- Turns on a trap's bar when an animal pushes the feeler that hangs from it, and lifts the latch off that bar.
- Datum: the centre of the bar, which is 4.8 mm in diameter and part of a closed frame, so nothing can be threaded on from an end.
- The latch is a plate 2.66 mm thick that lies square across the bar. Its lower edge is 2.7 mm below the datum, with a 5.1 mm notch over the bar.
- It must rise by 1.4 mm whichever way the feeler is pushed, and be untouched at rest.
- The feeler is a hairpin of 1.6 mm wire, hanging in the middle. It must not twist or pull out. Its tips are 90 mm below the datum and see up to 6 N.
- 2.5 mm rivets are available.
- Mud and water, 30,000 a year.

A strip folded over the bar goes on sideways, which a closed frame demands. Soft DC01, 0.91 mm thick, takes the tight folds. The strip is pierced and embossed in a progressive die, folded open, zinc plated and closed on the bar.

The wrap's 5.0 mm bore leaves 0.2 mm of play. A 3.26 mm slot across its top and down both sides admits the latch. The slot's floor is 3.3 mm below the bar's centre, 0.6 mm under the latch at rest. It exists on both sides of the bar, so a turn either way raises one edge against the plate.

Below the slot the sides step in to two leaves 1.6 mm apart, the feeler's thickness. A 10 × 7.5 mm panel pressed into each leaf meets its opposite and gives the hairpin a block to sit round, so it can't twist. A 2.6 mm hole through the panels takes one rivet, which holds the leaves shut.

The part in OpenSCAD (millimetres):

```openscad
// Trigger clip.

$fn = 96;

DOG_T = 2.66;
NOTCH_FLANK = 2.7;
CLIP_T = 0.91;
CLIP_WIDTH = 15.6;
CLIP_DROP = 21;
SLOT_FLOOR = NOTCH_FLANK + 0.6;  // clear of the seated dog
CLIP_BORE = 5;
CLIP_SIDE = SLOT_FLOOR + 1;
JOGGLE_ANGLE = 55;
JOGGLE_R = 0.5;
SLOT_WIDTH = DOG_T + 0.6;
PANEL_W = 10;
PANEL_L = 7.5;
PANEL_R = 1.5;
RIVET_HOLE = 2.6;
RIVET_DROP = 14;
WHISKER_D = 1.6;
EPS = 0.01;

function on_arc(centre, radius, angle) =
    centre + radius * [cos(angle), sin(angle)];

function arc(centre, radius, from, to) =
    let (steps = ceil($fn * abs(to - from) / 360))
    [for (i = [0 : steps]) on_arc(centre, radius, from + (to - from) * i / steps)];

// Half of the strip: wrap, side, bend, slope, bend, leaf.
module clip_strip() {
    a = JOGGLE_ANGLE;
    radii = 2 * JOGGLE_R + CLIP_T;
    slope = ((CLIP_BORE - WHISKER_D) / 2 - radii * (1 - cos(a))) / sin(a);
    leaf_top = -CLIP_SIDE - radii * sin(a) - slope * cos(a);
    bore_r = CLIP_BORE / 2;
    leaf_y = WHISKER_D / 2;
    outer_r = bore_r + CLIP_T;
    bend_r = JOGGLE_R + CLIP_T;
    upper = [bore_r - JOGGLE_R, -CLIP_SIDE];
    lower = [leaf_y + bend_r, leaf_top];

    rotate([90, 0, 90])
        linear_extrude(CLIP_WIDTH, center = true)
            polygon(concat(
                arc([0, 0], bore_r, 90, 0),
                arc(upper, JOGGLE_R, 0, -a),
                arc(lower, bend_r, 180 - a, 180),
                [[leaf_y, -CLIP_DROP], [leaf_y + CLIP_T, -CLIP_DROP]],
                arc(lower, JOGGLE_R, 180, 180 - a),
                arc(upper, bend_r, -a, 0),
                arc([0, 0], outer_r, 0, 90)
            ));
}

// Rounded rectangle that widens at 45 degrees along +y
module panel(depth) {
    h = WHISKER_D / 2 + EPS;
    translate([0, depth, -RIVET_DROP])
        rotate([-90, 0, 0])
            hull()
                for (x = [-1, 1], y = [-1, 1])
                    translate([x * (PANEL_W / 2 - PANEL_R), y * (PANEL_L / 2 - PANEL_R), 0])
                        cylinder(h = h, r1 = PANEL_R, r2 = PANEL_R + h);
}

// A panel pressed into each leaf meets the other and locates the whisker
module half() {
    difference() {
        union() {
            clip_strip();
            panel(0);
        }
        panel(CLIP_T);
    }
}

module clip() {
    half();
    mirror([0, 1, 0]) half();
}

// The floor of the slot lies under the dog and levers it off the bar
module slot() {
    translate([-SLOT_WIDTH / 2, -CLIP_BORE, -SLOT_FLOOR])
        cube([SLOT_WIDTH, 2 * CLIP_BORE, SLOT_FLOOR + CLIP_BORE]);
}

module rivet_hole() {
    translate([0, 0, -RIVET_DROP])
        rotate([90, 0, 0])
            cylinder(h = 2 * CLIP_BORE, d = RIVET_HOLE, center = true);
}

difference() {
    clip();
    slot();
    rivet_hole();
}
```
